Job: finish the lower end of a manipulator leg's sliding rod, so that loose setting collars can't fall off it.
- The rod is 34.92 mm in diameter. Its end face, the datum, has a recess of 20 mm diameter and 6 mm depth, with an M8 thread beyond it that ends 22 mm from the datum.
- The collars slide on the rod. They are plates of 92 x 70 mm with a 35 mm bore, and a 10 mm hole 31 mm from the rod's axis.
- At the leg's lowest setting the stand's plate lies 78 mm below the datum. A finger's gap of 25 mm must remain.
- It must come off with a common key from below, for fitting the collars.
- Hands touch it. The air is dry.
- Three a year.

A collar has a 35 mm bore, so anything wider than the rod catches it. I give the disc the collars' own outline, 92 x 70 mm and 12 mm thick, with the same 10 mm hole at 31 mm. A collar that comes to rest on it then lies on a full face. To let it get that far, the 6 mm hub above the plate is turned to 34.5 mm in diameter, which leaves 0.5 mm of play in the collar's bore. A 35 mm hub would leave none, and a loose collar could stick on it.

A spigot of 20 mm diameter centres it. It is 5 mm long in a 6 mm recess, so the 34.5 mm hub seats on the rod's face. Hub, plate and the boss below add up to 6 + 12 + 34 = 52 mm, which leaves 26 mm above the stand.

One M8 x 40 screw holds it. Its counterbore goes 32 mm up from below, so the head is hidden and 14 mm of thread engage in the rod. The piece is milled from C45 and oiled. The boss has a 2 mm bevel and the plate's edges are broken by 0.4 mm for the hands.

CAD program (build123d, mm):

```python
"""End disc."""

import math
from build123d import *

EDGE = 0.5  # lead-in chamfer
BREAK = 0.4  # on a cut edge that a hand meets
PILOT = 0.04
CLEARANCE = {4: 4.5, 5: 5.5, 6: 6.6, 8: 9, 10: 11}
COUNTERBORE = {4: 8, 5: 10, 6: 11, 8: 14}
SUNK = {4: 5, 5: 6, 6: 7, 8: 9}  # depth of a counterbore
ROD_D = 35
STOP_W = 70
STOP_NOSE = 50
STOP_TAIL = 42
STOP_R = 8
STOP_HOLE_X = 31
STOP_HOLE_D = 10
END_HUB = 6
END_HUB_D = 34.5  # thinner than the rod, so that a loose collar slides over it to the plate
END_T = 12
END_BOSS = 34
END_BEVEL = 2
END_SPIGOT_D, END_SPIGOT_L, END_SUNK = 20, 5, 32
END_L = END_HUB + END_T + END_BOSS


def face_at(origin, normal):
    """A work plane whose x lies level, or along +x if it looks up or down."""
    normal = Vector(normal)
    return Plane(origin, x_dir=(1, 0, 0) if abs(normal.Z) > 0.5 else Vector(0, 0, 1).cross(normal), z_dir=normal)


def hole(d, depth, lead=0.0):
    """A hole down from each current place, with a chamfer at its mouth."""
    Cylinder(d / 2, depth, align=(Align.CENTER, Align.CENTER, Align.MAX), mode=Mode.SUBTRACT)
    if lead:
        Cone(d / 2, d / 2 + lead, lead, align=(Align.CENTER, Align.CENTER, Align.MAX), mode=Mode.SUBTRACT)


def counterbored(size, through, sunk=None, lead=0.0):
    hole(CLEARANCE[size], through)
    hole(COUNTERBORE[size], sunk or SUNK[size], lead)


def rims(part, axis=Axis.Z):
    """The outlines of a plate's two faces."""
    faces = part.faces().filter_by(axis).sort_by(axis)
    return faces[0].outer_wire().edges() + faces[-1].outer_wire().edges()


def outline(top, steps, inside=False, edge=EDGE):
    """One side of a turned piece as (radius, z) points from its top down. Steps are (diameter, length) or (diameter, length, chamfer); outer corners are chamfered."""
    way, points, z = -1 if inside else 1, [], top
    for k, (d, length, *own) in enumerate(steps):
        r, c = d / 2, own[0] if own else edge
        above, below = (min(c, max(way * (d - steps[n][0]) / 2, 0)) if 0 <= n < len(steps) else c for n in (k - 1, k + 1))
        points += [(r - way * above, z), (r, z - above), (r, z - length + below), (r - way * below, z - length)]
        z -= length
    return [p for k, p in enumerate(points) if k == 0 or math.dist(p, points[k - 1]) > 1e-6]


def turned(top, steps, bores=None, edge=EDGE, place=Location()):
    """Revolves the half section between the outside's steps and the bore's, about the z of place."""
    outer = outline(top, steps, edge=edge)
    inner = outline(top, bores, True, edge) if bores else [(0, top), (0, outer[-1][1])]
    with BuildSketch(Plane.XZ) as half:
        Polygon(*reversed(outer), *inner, align=None)
    revolve(place * half.sketch, Axis.Z.located(place))


def stop_outline():
    with BuildSketch() as plan:
        with Locations((STOP_NOSE - STOP_W / 2, 0)):
            Circle(STOP_W / 2)
            Rectangle(STOP_NOSE - STOP_W / 2 + STOP_TAIL, STOP_W, align=(Align.MAX, Align.CENTER))
        fillet(plan.vertices().group_by(Axis.X)[0], STOP_R)
    return plan.sketch


with BuildPart() as p:
    turned(END_SPIGOT_L, [(END_SPIGOT_D - PILOT, END_SPIGOT_L), (END_HUB_D, END_HUB, BREAK), (ROD_D, END_T + END_BOSS, END_BEVEL)])
    plate = extrude(Pos(0, 0, -END_HUB) * stop_outline(), -END_T, mode=Mode.PRIVATE)
    add(plate.chamfer(BREAK, None, rims(plate)))
    with Locations(face_at((STOP_HOLE_X, 0, -END_HUB), (0, 0, 1)), face_at((STOP_HOLE_X, 0, -END_HUB - END_T), (0, 0, -1))):
        hole(STOP_HOLE_D, END_T, BREAK)
    with Locations(face_at((0, 0, -END_L), (0, 0, -1))):
        counterbored(8, END_L + END_SPIGOT_L, END_SUNK, BREAK)

result = p.part
```
